Housing of a double-acting grip cylinder on top of a swivel body. Datum: centre of its underside, z up, front at -y.

- Below: M3 screws at x ±18 reach 6 mm in; a 3 mm dowel stands at (16.5, 9). A floor plug, 19.98 mm across, fills z 0 to 4.
- Piston for a 20 mm bore, 13 mm high, stroke 4.9 mm. Its seal groove moves between z 6.5 and 13.4.
- Cover: 21.98 mm across, z 21.9 to 26.9, under a DIN 472 23 x 1.2 circlip. Its O-ring, on the cover, is 22.6 mm across before it goes in.
- An 18 mm steel disc on the piston rod moves between z 28.5 and 35.4. An inductive switch at each end watches it, on a 4 mm stem set for height.
- M3 air fittings at the front, 8 bar; 288 N on the cover.
- A lid closes the top.
- 600 a year.

One block has to be cylinder, cover seat and switch holder. It is milled from aluminium bar to 42 x 30 x 36 mm and hard anodised, with the bore polished for the piston seal. The wall beside the cylinder is 5 mm at front and back, but only 0.9 mm where the two 3.2 mm through holes pass it. Taken as a strip 3.2 mm wide, held at both edges, that spot sees 0.8 x 3.2² / (2 x 0.9²) = 5 MPa at 8 bar, which the aluminium bears easily.

The bore is shaped for its O-rings. It is 20 mm up to z 13.6, where the piston seal's groove stays, then opens over a 30° cone to 20.8 mm, so that the seal passes the upper port untouched on its way in. Above the cover the bore is 23 mm, wider than the cover's O-ring. A 20° cone, blended with a 2 mm radius, then squeezes that ring into its 22 mm seat.

Ports at z 5 and 15.5 are drilled from front and back alike; the back pair is plugged. Two windows, 10.5 mm wide, open the ends from z 21.5 upward. Each has a 4.1 mm socket for the switch's stem and an M2 clamp screw from the front. Two 3.2 mm holes, 25 apart, pass from front to back.

CAD program (CadQuery, mm):

```python
"""Cylinder block."""

import math
import cadquery as cq

EDGE = 0.5  # edge chamfer and lead-in
BREAK = 0.3  # small lead-in
SLIP = 0.02  # locating clearance on a diameter
PITCH = {2: 0.4, 3: 0.5, 4: 0.7, 5: 0.8}  # ISO metric coarse threads
SEAL_LEAD, SEAL_RAMP = 0.4, 30  # seals enter their bores over a cone: on a side, and degrees
DOWEL_D = 3
BLOCK_SCREW_X, BLOCK_SCREW_GRIP, BLOCK_DOWEL, BLOCK_DOWEL_HOLE = 18, 12, (16.5, 9), 5
LONG_M3_L = 18
SUNK_L = 8
BLOCK_L, BLOCK_W, BLOCK_H = 42, 30, 36
LID_T = 2
LID_SCREW = (16, 10)
WINDOW_W, WINDOW_FLOOR = 10.5, 21.5
WINDOW_YS = {1: -5.75, -1: -0.75}  # at the +x end and at the -x end
WINDOW_X, WINDOW_R, WINDOW_SILL = 13, 3.2, 29
GRIP_PORT_D, GRIP_PORT_ZS, GRIP_PORT_TAP = 3, (5, 15.5), 3.8  # M3 air ports: close, open
FIX_X, FIX_Z, FIX_HOLE, FIX_SPOT = 12.5, 9.7, 3.2, (6.4, 7)
BRACKET_X, BRACKET_Z, BRACKET_SPOT = 17.8, 18.2, 4.8
BRACKET_SOCKET, BRACKET_REACH = (4.1, 7.5), 5.75  # from the screw's seat to the socket's axis: screwed home, the tip stands 1.3 into the socket
BRACKET_SEATS = {side: y - BRACKET_REACH for side, y in WINDOW_YS.items()}
CYL_D, CYL_FLOOR, COVER_D, COVER_T = 20, 4, 22, 5
TARGET_ROOM = 23
COVER_GROOVE = (24.1, 1.3)
COVER_RAMP, COVER_BLEND = 20, 2  # ISO 3601-2: the cone's degrees, and the radius that blends it into the seat
CYL_RUN = 13.6  # above this the cylinder is wider, so that the piston's O-ring passes clear of the upper ports
OPEN, SHUT = 4.2, 0.7  # piston travel from parallel jaws
PISTON_H = 13
COVER_Z = CYL_FLOOR + PISTON_H + OPEN + SHUT
COVER_TOP = COVER_Z + COVER_T


def drill_depth(d, thread):
    """How deep the core hole of a blind thread goes."""
    return round(thread + 2 * PITCH[d], 1)


def thread_depth(d, engaged):
    """How deep a thread goes that takes so much of a screw."""
    return round(engaged + 1.7 * PITCH[d], 1)


def tapped_hole(places, d, depth):
    return places.cboreHole(d - PITCH[d], d, depth, drill_depth(d, depth))


def reamed_hole(places, d, depth, lead=BREAK):
    return places.cskHole(d, d + 2 * lead, 90, depth)


BLOCK_TAP = thread_depth(3, LONG_M3_L - BLOCK_SCREW_GRIP)
LID_TAP = thread_depth(3, SUNK_L - LID_T)
SEAL_LEAD_L = SEAL_LEAD / math.tan(math.radians(SEAL_RAMP))
COVER_LEAD_L = SEAL_LEAD / math.tan(math.radians(COVER_RAMP))

y = BLOCK_W / 2
front = cq.Workplane("XZ", origin=(0, -y, 0))
top = cq.Workplane("XY", origin=(0, 0, BLOCK_H))
bottom = cq.Workplane(cq.Plane((0, 0, 0), (1, 0, 0), (0, 0, -1)))  # its y runs along -y

block = (
    cq.Workplane("XY")
    .box(BLOCK_L, BLOCK_W, BLOCK_H, centered=(True, True, False))
    .edges("|Z")
    .chamfer(BREAK)
)

# Cylinder, seat of the cover with its lead-in, and circlip groove
r, throat = COVER_D / 2, COVER_TOP - COVER_LEAD_L
ramp = math.radians(COVER_RAMP)
blend = COVER_BLEND * math.tan(ramp / 2)  # from the throat to the ends of the blend
bore = (
    cq.Workplane("XZ")
    .moveTo(0, 0)
    .lineTo(CYL_D / 2 + EDGE, 0)
    .lineTo(CYL_D / 2, EDGE)
    .lineTo(CYL_D / 2, CYL_RUN)
    .lineTo(CYL_D / 2 + SEAL_LEAD, CYL_RUN + SEAL_LEAD_L)
    .lineTo(CYL_D / 2 + SEAL_LEAD, COVER_Z)
    .lineTo(r, COVER_Z)
    .lineTo(r, throat - blend)
    .tangentArcPoint((r + blend * math.sin(ramp), throat + blend * math.cos(ramp)), relative=False)
    .lineTo(r + SEAL_LEAD, COVER_TOP)
    .lineTo(COVER_GROOVE[0] / 2, COVER_TOP)
    .lineTo(COVER_GROOVE[0] / 2, COVER_TOP + COVER_GROOVE[1])
    .lineTo(TARGET_ROOM / 2, COVER_TOP + COVER_GROOVE[1])
    .lineTo(TARGET_ROOM / 2, BLOCK_H - EDGE)
    .lineTo(TARGET_ROOM / 2 + EDGE, BLOCK_H)
    .lineTo(0, BLOCK_H)
    .close()
    .revolve(360, (0, 0, 0), (0, 1, 0))
)
block = block.cut(bore)

# Windows for the switch brackets; above the sill they look at the target
for floor, inner in ((WINDOW_FLOOR, WINDOW_X), (WINDOW_SILL, 0)):
    for side, wy in WINDOW_YS.items():
        window = (
            cq.Workplane("XY")
            .box(BLOCK_L, WINDOW_W, BLOCK_H, centered=(True, True, False))
            .edges("|Z")
            .fillet(WINDOW_R)
            .translate((side * (inner + BLOCK_L / 2), wy, floor))
        )
        block = block.cut(window)

for side in (-1, 1):
    port_face = cq.Workplane(cq.Plane((0, side * y, 0), (0, 0, 1), (0, side, 0)))  # its x runs up
    block = (
        block.copyWorkplane(port_face)
        .pushPoints([(z, 0) for z in GRIP_PORT_ZS])
        .cboreHole(GRIP_PORT_D - PITCH[GRIP_PORT_D], GRIP_PORT_D, GRIP_PORT_TAP, y)
    )
block = (
    block.copyWorkplane(front)
    .pushPoints([(x, FIX_Z) for x in (-FIX_X, FIX_X)])
    .cboreHole(FIX_HOLE, *FIX_SPOT)
)

# Sockets of the switch brackets; each screw's thread runs out into its socket
for side, seat in BRACKET_SEATS.items():
    block = (
        block.copyWorkplane(cq.Workplane("XY", origin=(0, 0, WINDOW_FLOOR)))
        .pushPoints([(side * BRACKET_X, WINDOW_YS[side])])
        .hole(*BRACKET_SOCKET)
    )
    block = (
        block.copyWorkplane(front)
        .pushPoints([(side * BRACKET_X, BRACKET_Z)])
        .cboreHole(2, BRACKET_SPOT, y + seat, y + WINDOW_YS[side])
    )

# Threads for the lid and the body's screws, and the dowel
lid_screws = [(side * LID_SCREW[0], side * LID_SCREW[1]) for side in (-1, 1)]
block = tapped_hole(block.copyWorkplane(top).pushPoints(lid_screws), 3, LID_TAP)
block_screws = [(x, 0) for x in (-BLOCK_SCREW_X, BLOCK_SCREW_X)]
block = tapped_hole(block.copyWorkplane(bottom).pushPoints(block_screws), 3, BLOCK_TAP)
dowel = [(BLOCK_DOWEL[0], -BLOCK_DOWEL[1])]
block = reamed_hole(block.copyWorkplane(bottom).pushPoints(dowel), DOWEL_D + SLIP, BLOCK_DOWEL_HOLE)

result = block
```
